Where a robot's upper arm tube meets a joint housing, a ring of screws would catch dirt and sleeves. Two of these halves, both alike, close round the tube and hide them. Datum: tube axis, with z = 0 at the housing's end face.

- Tube: 88 mm across. Housing end: 116 mm across.
- Ten screw heads on a 99 mm circle at ±30°, ±60°, ±90°, ±120° and ±150°, 8.5 mm across, up to z = 5.
- Four button heads on the tube at z = 13, at 45°, 135°, 225° and 315°, 9.5 mm across and 2.75 mm high.
- The halves part at 0° and 180°.
- Room: 124 mm across, 35 mm along the tube.
- It carries only knocks, must not turn, and comes off with a hand tool.
- 12,000 a year.

Twelve thousand light covers a year justify one mould, so the half is injection-moulded in PC-ABS, which takes knocks. Each half has a clearance hole on one side and a pilot hole on the other. Turned by 180° it fits its twin, and one mould serves both.

The shell is about 2 mm thick. It starts just wider than the housing, at 116.6 mm, bulges over the screw heads and runs out hollow toward the tube over 27 mm. Each half stops 0.3 mm short of the parting plane, so the screws pull the bore onto the tube and friction stops it turning.

The tapping screws sit 49.2 mm from the axis at z = 12, where their bosses pass over the heads below. One pocket leaves a 2.2 mm floor under the screw head; the other lies behind a 7.7 mm pilot. Both pockets open toward the flare from 14 mm above the parting plane, so their outer walls end in a land and not a feather edge.

CAD program (FreeCAD, mm):

```python
"""Collar half. Two of these, screwed tight round the tube, hide the upper arm's flange screws."""

import math

import FreeCAD as App
import Part
from FreeCAD import Vector

LARGE_BRANCH = 116
ARM_D = 88
COLLAR_H, COLLAR_TIP, COLLAR_WALL, COLLAR_SCREW, COLLAR_FLOOR, COLLAR_SLIT = 27, 94, 2.2, (49.2, 12), 2.5, 0.6
COLLAR_WAIST, COLLAR_BULGE = (52, 18), 32
COLLAR_POCKET, COLLAR_MOUTH, COLLAR_MOUTH_ANGLE = 5.8, 14, 15
ZX = App.Placement(Vector(), App.Rotation(Vector(0, 0, 1), Vector(1, 0, 0), Vector(0, 1, 0)))


def lean(length, angle):
    return length * math.tan(math.radians(angle))


def arc(start, end, half):
    """An arc in the XZ plane that turns left by half on each side of its middle."""
    chord = end - start
    right = Vector(chord.z, 0, -chord.x)
    return Part.Arc(start, (start + end) * 0.5 + right * (math.tan(half / 2) / 2), end).toShape()


def slot(length, r, height, angle):
    """A slot from the origin along x that widens by angle on its way up."""
    up = Vector(0, 0, 1)
    wires = []
    for z, r in ((0, r), (height, r + lean(height, angle))):
        wires.append(Part.Wire([
            Part.makeCircle(r, Vector(length, 0, z), up, -90, 90),
            Part.makeLine(Vector(length, r, z), Vector(0, r, z)),
            Part.makeCircle(r, Vector(0, 0, z), up, 90, 270),
            Part.makeLine(Vector(0, -r, z), Vector(length, -r, z)),
        ]))
    return Part.makeLoft(wires, True, True)


def at_screw(side, y, angle=0):
    """The frame on a screw's axis: z runs along the screw, x is up, turned outward by angle."""
    x, z = COLLAR_SCREW
    turn = App.Rotation(Vector(0, 0, 1), side * angle)
    return (ZX * App.Placement(Vector(z, side * x, y), turn)).toMatrix()


def collar_form(inset):
    """The flare's outside, which bulges at the foot and runs out hollow toward the tube, or with inset the room under it."""
    top = COLLAR_H - inset
    foot = Vector(LARGE_BRANCH / 2 + 0.3 - inset, 0, 0.2)
    waist = Vector(COLLAR_WAIST[0] - inset, 0, COLLAR_WAIST[1])
    tip = Vector(COLLAR_TIP / 2 - inset / 2, 0, top - 0.6)
    lower, upper = waist - foot, tip - waist
    bulge = math.asin(lower.Length / 2 / COLLAR_BULGE)
    hollow = math.atan2(upper.z, upper.x) - math.atan2(lower.z, lower.x) - bulge  # tangent at the waist
    rest = Part.makePolygon([tip, Vector(ARM_D / 2, 0, top), Vector(0, 0, top), Vector(0, 0, 0.2 if inset else 12), foot])
    profile = Part.Wire([arc(foot, waist, bulge), arc(waist, tip, hollow)] + rest.Edges)
    return Part.Face(profile).revolve(Vector(0, 0, 0), Vector(0, 0, 1), 180)


def collar_pockets():
    """The two screw pockets: the head's, and the one behind the pilot hole. Each is cut open toward the flare, so that its outer wall ends in a land."""
    pockets = []
    for side, floor in ((1, COLLAR_FLOOR), (-1, 8)):
        depth = COLLAR_MOUTH - floor
        r = COLLAR_POCKET / 2
        mouth_r = r + lean(depth, 0.6)
        pocket = Part.makeCone(r, mouth_r, depth).transformed(at_screw(side, floor))
        mouth = slot(COLLAR_POCKET, mouth_r, 30, 0.6).transformed(at_screw(side, COLLAR_MOUTH, 90 - COLLAR_MOUTH_ANGLE))
        pockets.append(pocket.fuse(mouth).removeSplitter())
    return pockets


x, z = COLLAR_SCREW
room = collar_form(COLLAR_WALL)
for side in (1, -1):
    room = room.cut(slot(10, 4.2, 45, 0.6).transformed(at_screw(side, 0, 90)))

part = collar_form(0).cut(room)
part = part.cut(Part.makeCylinder(ARM_D / 2, 3 * COLLAR_H, Vector(0, 0, -1.5 * COLLAR_H)))
for pocket in collar_pockets():
    part = part.cut(pocket)
part = part.cut(Part.makeCylinder(3.2 / 2, 8, Vector(x, 0, z), Vector(0, 1, 0)))
part = part.cut(Part.makeCone(1.2, 1.2 - lean(8, 0.7), 8, Vector(-x, 0, z), Vector(0, 1, 0)))
part = part.cut(Part.makeBox(200, 10, 100, Vector(-100, COLLAR_SLIT / 2 - 10, -50)))

result = part.removeSplitter()
Part.show(result)
```
